A robot floor track is lifted on eight vertical jack screws while its feet are levelled. Each screw needs a foot that spares the concrete.

- The screw is M24 with 3 mm pitch. The foot's underside lies level with the screw's end and turns with it; thread locker fixes it there at assembly.
- Load: 5 kN. The track weighs 1,900 kg without its robot, and two of the eight jacks may carry half of it.
- Pressure on the floor: 10 MPa at most, counting the foot alone.
- With the jack parked, the lug that holds the screw is 28 mm above the screw's end. The foot must fit below it.
- Diameter up to 60 mm, so that it stays within the track's width.
- Damp shop floor with coolant.
- 1,600 a year.

The bare screw end would press on the concrete with about 12 MPa, so the foot has to spread the load. I make it a plain ring of 40 mm diameter. With 2 mm chamfers its underside is 36 mm across, and less the 24 mm bore that leaves 566 mm². At 5 kN this gives 8.8 MPa.

The height is 24 mm, one screw diameter of thread, and leaves 4 mm below the lug when the jack is parked. The bore goes right through, so the screw's end can come level with the underside. The thread locker must have set before the jack is used: on a dry thread, friction on the floor would wind the foot up the screw as it is run down, and the bare end would stand on the concrete.

It is turned, drilled, tapped and parted off from C45 bar, then zinc plated against coolant. The same chamfer at both ends means that it can be fitted either way up.

The part in CadQuery (millimetres):

```python
"""Jack pad."""

import cadquery as cq

JACK_THREAD = 24
JACK_PAD_D = 40
JACK_PAD_H = 24

pad = (
    cq.Workplane("XY")
    .circle(JACK_PAD_D / 2)
    .extrude(JACK_PAD_H)
    .edges("%CIRCLE")
    .chamfer(2)
    .faces(">Z")
    .workplane(origin=(0, 0, JACK_PAD_H))
    .hole(JACK_THREAD)
)

result = pad
```
